Two ferrite core halves meet end to end inside a transformer's coil, with epoxy between their outer legs. Until that epoxy and the final varnish have cured at 120 °C, something has to pull the halves together, because the joint sets the magnetic gap.

Together the halves make a block 39.1 mm wide, 39.6 long and 12.5 thick, centred on the coil's axis. The corners at its two backs are rounded to 0.2 mm. On one broad side, plastic ledges overhang both backs: their undersides are 6.9 from the axis and they reach 20.2 from the middle of the length. Please stay below the ledges and inside their tips.

Each half weighs about 30 g. A later push on either back only closes the joint. Service reaches 130 °C. 200,000 a year, one per transformer, and it must be cheap.

A loop round the width and length of the block pulls straight across the joint. I make it of adhesive polyester tape, wound under tension: it needs no tool of its own, bears the 120 °C cure, and sticks to itself, so there is no buckle or clip to buy.

Three turns of 0.05 mm give 0.15 mm. The loop then reaches 19.95 from the middle, 0.25 inside the ledges' tips, and measures 39.4 x 39.9 outside.

The tape is 12.5 mm wide, the full thickness of the ferrite. That spreads the pull over the whole joint, so the halves don't rock, and its edge stays 0.65 below the ledges. It follows the rounded corners at the backs, at 0.35 mm radius outside.

The model, in CadQuery:

```python
"""Core tape."""

import cadquery as cq

CORE_W, CORE_L, CORE_T, CORE_R = 39.1, 19.8, 12.5, 0.4
TAPE_T = 0.15

core = (
    cq.Workplane("XY")
    .box(CORE_W, 2 * CORE_L, CORE_T)
    .edges("|Z")
    .fillet(CORE_R / 2)
)

tape = (
    cq.Workplane("XY")
    .box(CORE_W + 2 * TAPE_T, 2 * (CORE_L + TAPE_T), CORE_T)
    .edges("|Z")
    .fillet(CORE_R / 2 + TAPE_T)
    .cut(core)
)

result = tape
```
